Design a pin that joins three stacked beams of a construction toy, for instance at a robot's neck.

Take the joint between the first and second beam as zero. The first beam runs from -7.9 to -0.1 mm, the second from 0.1 to 7.9 mm and the third from 8.1 to 15.9 mm. Each has a 4.9 mm hole with 6.2 x 0.8 mm counterbores at both faces. The pin must be stopped at zero, slide easily through the middle beam, and hold both outer ones. Pieces may lie against the stack, so stay between -8 and 16 mm.

Four of these carry the robot when it is lifted by its hat: 5.9 N in all, 1.5 N each. A beam should go on with under 15 N and come off with under 30 N, many times. Volume: 1.1 million a year.

Holding two outer beams while passing freely through a third sets the shape. The pin is acetal for its spring, injection moulded along its length, with two tapered slides that meet in the bore. It is 23.8 mm long.

A 5.9 mm collar at zero stops it. Both ends have slit prongs with a 4.99 mm friction band and a 5.4 mm barb that catches in the outer counterbore. In the middle beam there is only a light band of 4.93 mm, 0.03 mm over the hole, so it sits without rattling and without much force.

One slit along the whole long side would put the far barb 14.35 mm from its root. With a 1 mm bridge at 8 to 9 mm, that distance is 6.35 mm. Stiffness goes with the cube of length, so without the bridge the prongs would be (14.35/6.35)³, more than 11 times, softer.

A flat on the collar takes the gate.

The model, in CadQuery:

```python
"""Long pin. Its far prongs are as long as a short pin's. The middle beam sits on a light band, between the collar and the far beam."""

import cadquery as cq

U = 8  # hole pitch
PLAY = 0.1  # each face stands this far inside its module
HOLE = 4.9  # pin hole of the pin-and-beam system
SINK_DEPTH = 0.8
SPRING = 0.09  # a slit pin or eye is sprung by this much on its diameter
PIN_D, PIN_BORE, PIN_WAIST, PIN_COLLAR = 4.8, 3.0, 0.15, 5.9
PIN_BAND = HOLE + SPRING
PIN_BARB = 5.4
PIN_SLOT, PIN_ROOT, PIN_BRIDGE = 1.5, 1, 1  # a slit, where it ends before the collar, and the length of its bridge in a long pin
GATE_SINK = 0.5  # a gate on a face that seats lies this far down, so that its stub stays clear
GRIP = 0.03


def turned(profile):
    """A solid of revolution about x from (radius, height) corners."""
    return cq.Workplane("XZ").polyline([(h, r) for r, h in profile]).close().revolve(360, (0, 0, 0), (1, 0, 0))


def prong(start=0.0):
    """Outline of the last module of a pin: the friction band, then the barb in the far counterbore, with a ramp on each side."""
    r, catch = PIN_D / 2, start + U - PLAY - SINK_DEPTH
    return [*friction_band(start), (r, catch), (PIN_BARB / 2, catch + 0.25), (r - PLAY / 2, start + U - PLAY)]


def friction_band(start, d=PIN_BAND):
    return [(PIN_D / 2, start + 3.5), (d / 2, start + 4), (d / 2, start + 6), (PIN_D / 2, start + 6.4)]


def reliefs(outline):
    """Bands, beads and barbs die out toward the slit, so that a pin passes its hole by closing the slit alone."""
    cuts = []
    for (_, start), (r, _), (_, end) in zip(outline, outline[1:], outline[2:]):
        if r > PIN_D / 2:
            cuts.append(
                cq.Workplane("YZ", origin=(min(start, end), 0, 0))
                .circle(U / 2)
                .slot2D(2 * r + 0.02, PIN_D + 0.04)
                .extrude(abs(end - start))
            )
    return cuts


def pin(long, slits):
    """A hollow pin along x: one module on the -x side of its collar, the outline long on +x, slit over (from, to)."""
    collar = [(PIN_COLLAR / 2, SINK_DEPTH), (PIN_D / 2, SINK_DEPTH)]
    back = lambda outline: [(r, -h) for r, h in reversed(outline)]
    short = back(prong())
    start, end, cuts = short[0][1], long[-1][1], reliefs(short) + reliefs(long)
    part = turned([(PIN_BORE / 2, start), *short, *back(collar), *collar, *long, (PIN_BORE / 2, end), (PIN_BORE / 2 - PIN_WAIST, (start + end) / 2)])
    for a, b in [(-U, -PIN_ROOT), *slits]:
        part = part.cut(cq.Workplane(origin=((a + b) / 2, 0, 0)).box(b - a, PIN_SLOT, U))
    for cut in cuts:
        part = part.cut(cut)
    # a flat on the collar for the gate
    return part.cut(cq.Workplane(origin=(0, PIN_COLLAR / 2, 0)).box(2 * SINK_DEPTH, 2 * GATE_SINK, U))


root = U + PIN_ROOT

result = pin(friction_band(0, HOLE + GRIP) + prong(U), [(PIN_ROOT, root - PIN_BRIDGE), (root, 2 * U)])
```
